All supplies to a welding robot plug in at the rear of its base, on a panel that closes a 160 × 152 mm opening and is held by six M6 threads at 88 mm either side of the centre and at heights of −79, 0 and 79 mm, on a flat face about 215 mm wide that runs from 115 mm below the centre to 100 mm above it. It must carry a size 24 B connector (cut-out 112 × 35 mm, M4 fixings on 130 × 32 mm), two M20 sockets with nuts 24 mm across flats, an M12 gas coupling, an M6 earth stud, a battery holder (body 60 mm square, M4 fixings on a 68 mm square, flange 78 mm square) whose cells are changed from outside, and a 76 × 34 mm circuit board inside on M3 spacers 66 × 20 mm apart. People push and pull heavy plugs here amid dust and spatter, on 1,500 robots a year.

Every body behind the panel has to fall inside the 160 × 152 mm opening, and that fixes the arrangement. The large connector takes the top, centred 55 mm above the middle. The battery holder goes low on one side, 40 mm out and 38 mm down, and the board fits between them. Both M20 sockets, the gas coupling and the earth stud share the other side.

The panel is a flat 4 mm S235 plate, 198 × 178 mm with 8 mm corners. It is laser-cut with all its holes and windows and then tumbled, which takes off the sharp edges. The eight M4 holes are drawn at the thread's 4 mm; they are cut at 3.3 mm and tapped after tumbling. The plate is then painted with these eight threads plugged, since paint would clog them, and with a ring 16 mm across round the earth stud's hole masked on both faces, since paint there would insulate the plate from its earth. At 4 mm an M4 thread gets 4 / 0.7 = 5.7 turns, so connector and battery holder screw straight into the plate and need no nuts inside the base.

The connector's window is its specified 112 × 35 mm. The battery window is 62 mm square, 1 mm clear of the holder all round.

The holes for the two M20 sockets and the M12 gas coupling are 20.4 and 12.4 mm. The threads' own size, 20 and 12 mm, would leave no play for the laser's tolerance and the paint: a coat 0.08 mm thick alone narrows a hole by 0.16 mm, and the threads wouldn't go in. The added 0.4 mm takes up that coat and 0.1 mm of laser tolerance, and leaves 0.14 mm of play.

The model, in CadQuery:

```python
"""Connector panel.

X runs across and Y up from the centre of the opening. The outer face is at z = 0 and Z points into the base, so from outside +X lies to the left.
"""

import cadquery as cq


def grid(us, vs):
    return [(u, v) for u in us for v in vs]


CLEAR = {3: 3.4, 4: 4.5, 5: 5.5, 6: 6.6, 8: 9, 10: 11, 12: 13.5, 16: 18}
PANEL_SCREWS = grid((-88, 88), (-79, 0, 79))
ROBOT_SOCKET, BATTERY_HOLDER, BOARD_AT = (0, 55), (40, -38), (38, 15)  # on the panel
WELD_SOCKET, GAS_INLET, CONTROL_SOCKET, EARTH_STUD = (-58, -54), (-22, -28), (-56, -2), (-18, -62)
ROBOT_SOCKET_SCREWS, BATTERY_SCREWS, BOARD_SCREWS = grid((-65, 65), (-16, 16)), grid((-34, 34), (-34, 34)), grid((-33, 33), (-10, 10))
ROBOT_SOCKET_WINDOW = (112, 35)
PANEL_TAPS = {4: [(u + at[0], v + at[1]) for at, spots in ((ROBOT_SOCKET, ROBOT_SOCKET_SCREWS), (BATTERY_HOLDER, BATTERY_SCREWS)) for u, v in spots]}
STANDOFFS = [(u + BOARD_AT[0], v + BOARD_AT[1]) for u, v in BOARD_SCREWS]
THICKNESS = 4
# M20 and M12 threads pass with 0.4 of play, for the laser's tolerance and the paint
HOLES = [(CLEAR[6], [*PANEL_SCREWS, EARTH_STUD]), (20.4, [WELD_SOCKET, CONTROL_SOCKET]), (12.4, [GAS_INLET]), (CLEAR[3], STANDOFFS), *PANEL_TAPS.items()]


def oblong(width, height, r, at=(0, 0)):
    """A plate with rounded corners, as thick as the panel."""
    return (
        cq.Workplane("XY")
        .center(*at)
        .rect(width, height)
        .extrude(THICKNESS)
        .edges("|Z")
        .fillet(r)
    )


panel = (
    oblong(198, 178, 8)
    .cut(oblong(*ROBOT_SOCKET_WINDOW, 2, ROBOT_SOCKET))
    .cut(oblong(62, 62, 14, BATTERY_HOLDER))
)

for d, spots in HOLES:
    panel = (
        panel.faces(">Z")
        .workplane(origin=(0, 0, THICKNESS))
        .pushPoints(spots)
        .hole(d)
    )

result = panel
```
